- One of two parallel rods on which a robot's gripper slides up when it is pressed into a pile of clothes.
- Datum: underside of the holder above; distances downward.
- Holder: a bore of 10 mm H7, 15 mm deep, with an M5 screw coming through from above.
- Slide: a linear ball bush for a 10 mm shaft, 29 mm long. Its block spans 83 to 121 mm at rest and rises by 40 mm.
- A washer of 18 mm diameter and 2 mm thickness, held by an M5 × 12 screw, stops the block at 121 mm.
- A spring of 13.2 mm inside diameter, 1.4 mm wire and 100 mm free length surrounds the rod above the block.
- Side force at the fingertips, 236 mm down: 50 N, shared by both rods.
- Lint; two shifts a day.
- Needed: 2,000 a year.

Ball bushes need a hard, ground track, so the rod is cut from hardened 10 mm shafting, sold to h6. Only its ends are worked: faced, chamfered by 0.5 mm and tapped. Turning and hardening a rod of our own would add grinding for the same result.

The length is 15 mm in the holder plus 121 mm down to the block's rest position, 136 mm in all. The end washer then stops the block just where it should. Both ends have M5 threads 12 mm deep, one for the holder's screw and one for the washer's, so the rod can be fitted either way round.

The side force bends each rod at the holder with 25 N × 236 mm = 5.9 N m. The section there has about 95 mm³, allowing for the tapped hole, so the stress is 62 MPa. The spring has 1.6 mm of clearance all round only while it stands straight. The full stroke presses it to 43 mm; from about 70 mm on it bows and rubs on the rod, which then guides it. The rod's hardened surface is harder than the spring's wire, so the spring wears first.

The model, in build123d:

```python
"""Guide rod. z = 0 is its lower end, 121 mm below the holder's underside; z runs upward."""

import math
from build123d import *

LEAD = 0.5  # lead-in chamfer of seats
PITCH = {2.5: 0.45, 3: 0.5, 4: 0.7, 5: 0.8, 6: 1, 8: 1.25, 10: 1.5, 12: 1.75}
ADAPTER_T = 26
ROD_D = 10
ROD_IN = 15
BLOCK_Z = (-147, -109)
UNIT = {"X": Vector(1, 0, 0), "Y": Vector(0, 1, 0), "Z": Vector(0, 0, 1)}
CUTS = []  # the machined features of the piece that was built last, for its programs


def plane(axis, level):
    """The plane square to an axis; its sketch coordinates are the other two axes, in their order."""
    return {"X": Plane.YZ.offset(level), "Y": Plane.XZ.offset(-level), "Z": Plane.XY.offset(level)}[axis]


def spot(way, level, u=0, v=0):
    """A place on a face that looks along way, such as "-Y"."""
    axis = way[1]
    return Location(Plane(plane(axis, level).from_local_coords((u, v)), UNIT["Y" if axis == "X" else "X"], UNIT[axis] * int(way[0] + "1")))


def outline(corners, inset=0.0):
    """A closed sketch through corners (u, v) or (u, v, radius), drawn inset further in."""
    points = [Vector(*c[:2]) for c in corners]
    hand = math.copysign(1, sum(a.cross(b).Z for a, b in zip(points, points[1:] + points[:1])))
    bends = []
    for k, p in enumerate(points):
        a, b = (p - points[k - 1]).normalized(), (points[(k + 1) % len(points)] - p).normalized()
        turn = math.atan2(a.cross(b).Z, a.dot(b))
        p += Vector(-(a + b).Y, (a + b).X) * (hand * inset / (1 + a.dot(b)))
        r = max(corners[k][2] - inset * math.copysign(1, turn * hand), min(corners[k][2], 1)) if len(corners[k]) > 2 else 0
        run = r * math.tan(abs(turn) / 2)
        bends.append((p - a * run, p + (b - a).normalized() * (r / math.cos(turn / 2) - r), p + b * run) if r else (p, p))
    edges = []
    for bend, following in zip(bends, bends[1:] + bends[:1]):
        if len(bend) == 3:
            edges.append(Edge.make_three_point_arc(*bend))
        if (following[0] - bend[-1]).length > 1e-6:
            edges.append(Edge.make_line(bend[-1], following[0]))
    return Wire(edges)


def spun(profile, at=Location()):
    """A solid of revolution about the z axis of at, from corners (radius, z)."""
    return Solid.revolve(Plane.XZ * Face(outline(profile)), 360, Axis.Z).moved(at)


def cut(*solids):
    add(list(solids), mode=Mode.SUBTRACT)


def note(kind, **sizes):
    """Lists a machined feature, with the work as it is before."""
    CUTS.append(dict(kind=kind, work=BuildPart._get_context().part, **sizes))


def turn(profile):
    """The turned body of a piece, about its z axis."""
    note("turn", profile=profile)
    revolve(Plane.XZ * Face(outline(profile)), Axis.Z)


def point_of(d):
    return d / 2 / math.tan(math.radians(59))


def tap(places, m, depth, through=False, pitch=None, above=0):
    """Tapped holes; a blind one is drilled three pitches deeper."""
    pitch = pitch or PITCH[m]
    small = round(m - pitch, 1)
    note("tap", places=places, m=m, pitch=pitch, d=small, depth=depth, through=through, above=above)
    deep = depth + 3 * pitch
    tip = [(0, -depth)] if through else [(0, -deep - point_of(small)), (small / 2, -deep), (small / 2, -depth)]
    shape = spun([*tip, (m / 2, -depth), (m / 2, above), (0, above)])
    cut(*[shape.moved(p) for p in places])


ROD_L = -BLOCK_Z[0] - ADAPTER_T + ROD_IN

r = ROD_D / 2  # h6, as sold
with BuildPart() as part:
    turn([(0, 0), (r - LEAD, 0), (r, LEAD), (r, ROD_L - LEAD), (r - LEAD, ROD_L), (0, ROD_L)])
    tap([spot("+Z", ROD_L), spot("-Z", 0)], 5, 12)

result = part.part
```
